Front half of the case for a switch's spring mechanism, between two poles 35 mm apart. Datum: control shaft's axis; x right, y up, z from the mounting plate.

- The rear half, 97 mm high, ends at z = 30.5. It takes 2.9 mm screws at (12.5, 43.5) and (-12.5, -43.5).
- A working shaft lies along x at z = 30.5, with a 24.6 mm journal on the left and an 11 mm neck on the right.
- The control shaft, 12 mm, has its flange at z = 48, and its rear end turns in the rear half at z = 2 to 5. Sideways blows of about 3 kN (estimate) strike it at z = 37.5 to 42.
- Two 4 mm pins at y = +-42 are held by the rear half up to z = 8.8 and end at z = 36.5. Spring guides load each with 560 N at z = 9 to 11.
- Two 8 mm balls press on the control shaft at z = 52 from above and below, with springs of 90 N ending at y = +-35.6.
- Two hooks pass forward at x = +-(11.3 to 14.7), y = -27.5 to 0.
- A tie rod, 5 mm over its insulating sleeve, crosses at y = -34.5, z = 40.5; the poles have 5.2 mm holes at y = 34.5.
- A lid, 31 mm wide inside, sits on the front at z = 48. Its two 2.9 mm screws at (0, +-42.5) reach back to z = 40.5.
- 20,000 a year.

Many bearings and guides must stand true to each other between live poles. One moulding in flame-retardant PA6-GF30 gives them all and insulates.

- **Parting:** the case splits at the working shaft's axis, so the shaft is laid in and each half has open half bearings.
- **Control shaft:** the wall is 2 mm, but its bearing is 5 mm long, with a pad round it that spreads the blow. At 3 kN the pressure is 3,000 / (12 x 5) = 50 MPa. Endurance is still to be tested.
- **Pins:** posts reach down to z = 11.2, just in front of the guides. The pins are then held close to their load instead of bending over a long free length. Funnels 6.2 mm wide catch pins that lean during assembly.
- **Detents:** channels 8.3 mm wide on the front guide the balls and springs, and their end walls take the 90 N.
- **Poles:** spigots on both sides enter the poles' holes, and the tie rod passes at the other end.

The model, in FreeCAD:

```python
"""Upper frame, the front half of the case: "upper" here means farther from the mounting plate."""

import math
import FreeCAD as App
import Part
from FreeCAD import Vector

DRAFT = 0.6
WALL = 2
PLAY = 0.2
HALF = 17.5                     # half the width of the case
INNER = HALF - WALL
AXIS = 30.5                     # working shaft's axis, from the mounting plate
ROD_X = 10
ROD_Y = 34.5
ROD_HOLE = 5.2
JOURNAL = 12.3
FRAME_Y = 48.5
DECK = 48
HOOK_SIDES = (11.3, 14.7)
ANCHOR = 42
SPRING_Z = 10
GUIDE_T = 2
GUIDE_SHOULDER = 4
ANCHOR_D, ANCHOR_L, ANCHOR_Z = 4, 35, 1.5
CONTROL_R = 6
BEARING_L = 5
NECK_R = 5.5
FRAME_SCREWS, LID_SCREWS = [(12.5, 43.5), (-12.5, -43.5)], [(0, 42.5), (0, -42.5)]
DETENT_BALL = 8
DETENT_Y = 11.3
DETENT_END = 35.6


def outline(points, z, inset=0):
    """Start, end, centre, turn and radius of each corner (x, y) or (x, y, radius) of a counterclockwise, right-angled outline, moved inwards by inset."""
    flat = [Vector(p[0], p[1], z) for p in points]
    corners = []
    for i, p in enumerate(points):
        a = (flat[i] - flat[i - 1]).normalize()
        b = (flat[(i + 1) % len(flat)] - flat[i]).normalize()
        turn = 1 if a.cross(b).z > 0 else -1
        corner = flat[i] + (b - a) * (turn * inset)
        r = p[2] - turn * inset if len(p) == 3 else 0
        corners.append((corner - a * r, corner + b * r, corner + (b - a) * r, turn, r))
    return corners


def span(x0, x1, y0, y1):
    return [(x0, y0), (x1, y0), (x1, y1), (x0, y1)]


def edges_at(shape, z):
    return [e for e in shape.Edges if all(abs(v.Z - z) < 1e-5 for v in e.Vertexes)]


def drafted(points, z, amount, rounding=0):
    """Extrudes an outline from height z so that it narrows away from there, with true planes and cones, and rounds the far end."""
    near = outline(points, z)
    far = outline(points, z + amount, abs(amount) * math.tan(math.radians(DRAFT)))
    sides = []
    for i in range(len(points)):
        j = (i + 1) % len(points)
        start, end, centre, turn, r = near[i]
        if r:
            sides.append(Part.makeLine(start, far[i][0]).revolve(centre, Vector(0, 0, turn), 90))
        sides.append(Part.Face(Part.makePolygon([end, near[j][0], far[j][0], far[i][1], end])))
    ends = [Part.Face(Part.Wire([e.copy() for f in sides for e in edges_at(f, height)]))
            for height in (z, z + amount)]
    solid = Part.Solid(Part.Shell(sides + ends))
    if rounding:
        solid = solid.makeFillet(rounding, edges_at(solid, z + amount))
    return solid


def drafted_circle(radius, x, y, z, amount):
    """Extrudes a circle from height z so that it narrows away from there."""
    end = radius - abs(amount) * math.tan(math.radians(DRAFT))
    return Part.makeCone(radius, end, abs(amount), Vector(x, y, z), Vector(0, 0, 1 if amount > 0 else -1))


def with_mirrored(shape):
    return [shape, shape.mirror(Vector(0, 0, 0), Vector(0, 1, 0))]


def frame_body(height, side):
    """Half the mechanism's case from the parting at the working shaft's axis: side 1 is the front half. A tie rod passes one way, spigots enter the poles the other."""
    body = drafted(span(-25, 25, -FRAME_Y, FRAME_Y), AXIS, side * height)
    body = body.common(Part.makeBox(2 * HALF, 200, 200, Vector(-HALF, -100, -100)))
    reach = HALF + 1.8
    z = AXIS + side * ROD_X
    body = body.fuse(Part.makeCylinder(ROD_HOLE / 2 - 0.1, 2 * reach, Vector(-reach, side * ROD_Y, z), Vector(1, 0, 0)))
    holes = [Part.makeCylinder(ROD_HOLE / 2, 2.5, Vector(way * HALF, -side * ROD_Y, z), Vector(-way, 0, 0))
             for way in (1, -1)]
    return body.cut(holes).removeSplitter()


def frame_room(height, side):
    """The hollow of a frame, round its screw bosses, with half of each bearing."""
    x, y = (v - 3 for v in FRAME_SCREWS[0])
    half = [(INNER, WALL - FRAME_Y, 1), (INNER, y, 0.8), (x, y, 3), (x, FRAME_Y - WALL, 0.8)]
    room = drafted(half + [(-u, -v, r) for u, v, r in half], AXIS, side * (height - WALL), rounding=0.4)
    bearings = [Part.makeCylinder(radius, 20, Vector(start, 0, AXIS), Vector(-1, 0, 0))
                for radius, start in ((JOURNAL + PLAY, 0), (NECK_R + 0.1, 20))]
    return room.multiFuse(bearings).removeSplitter()


def upper_body():
    # channels for the detents
    side = DETENT_BALL / 2 + 0.15
    low, high = DETENT_Y - 0.8, DETENT_END + 1.7
    channel = [(-side - WALL, low), (-side, low), (-side, DETENT_END), (side, DETENT_END),
               (side, low), (side + WALL, low), (side + WALL, high), (-side - WALL, high)]
    added = with_mirrored(drafted(channel, DECK, DETENT_BALL))
    # rims that set the lid
    for x in (-INNER + 0.95, INNER - 0.95):
        for y in (-ROD_Y, ROD_Y):
            added.append(drafted(span(x - 0.75, x + 0.75, y - 4.5, y + 4.5), DECK, 1.5))
    body = frame_body(DECK - AXIS, 1).multiFuse(added).removeSplitter()
    # holes for the lid's screws
    return body.cut([drafted_circle(1.2, x, y, DECK, -9) for x, y in LID_SCREWS])


def make_upper_frame():
    under, post_end = DECK - WALL, SPRING_Z + GUIDE_T / 2 + PLAY
    # posts for the anchor pins
    post = drafted([(-4.4, ANCHOR - 4.4, 4.3), (4.4, ANCHOR - 4.4, 4.3), (4.4, FRAME_Y - 1), (-4.4, FRAME_Y - 1)],
                   under, AXIS - under)
    room = frame_room(DECK - AXIS, 1).cut(with_mirrored(post))
    frame = upper_body().cut(room).removeSplitter()
    frame = frame.multiFuse([drafted_circle(GUIDE_SHOULDER - 0.05, 0, y, AXIS, post_end - AXIS)
                             for y in (ANCHOR, -ANCHOR)]).removeSplitter()
    # funnels that draw the loaded pins upright
    for y in (ANCHOR, -ANCHOR):
        frame = frame.cut(Part.makeCone(ANCHOR_D / 2 + 1.1, ANCHOR_D / 2, 2.5, Vector(0, y, post_end)))
        frame = frame.cut(drafted_circle(ANCHOR_D / 2 + 0.25, 0, y, post_end, ANCHOR_Z + ANCHOR_L + 0.8 - post_end))
    for x, y in FRAME_SCREWS:
        frame = frame.cut(drafted_circle(1.75, x, y, AXIS, DECK - AXIS))
    # the control shaft's bearing, whose give cushions the working shaft's stop
    frame = frame.fuse(drafted_circle(CONTROL_R + 2.3, 0, 0, under, WALL - BEARING_L)).removeSplitter()
    # pad that spreads the blow into the deck
    frame = frame.fuse(drafted_circle(CONTROL_R + 5, 0, 0, under, -1)).removeSplitter()
    frame = frame.cut(drafted_circle(CONTROL_R + PLAY, 0, 0, DECK - BEARING_L, BEARING_L))
    # slots for the hooks
    x0, x1 = HOOK_SIDES[0] - 0.3, HOOK_SIDES[1] + 0.2
    for x in (x0, -x1):
        frame = frame.cut(Part.makeBox(x1 - x0, 27.5, WALL, Vector(x, -27.5, under)))
    return frame.removeSplitter()


result = make_upper_frame()
Part.show(result)
```
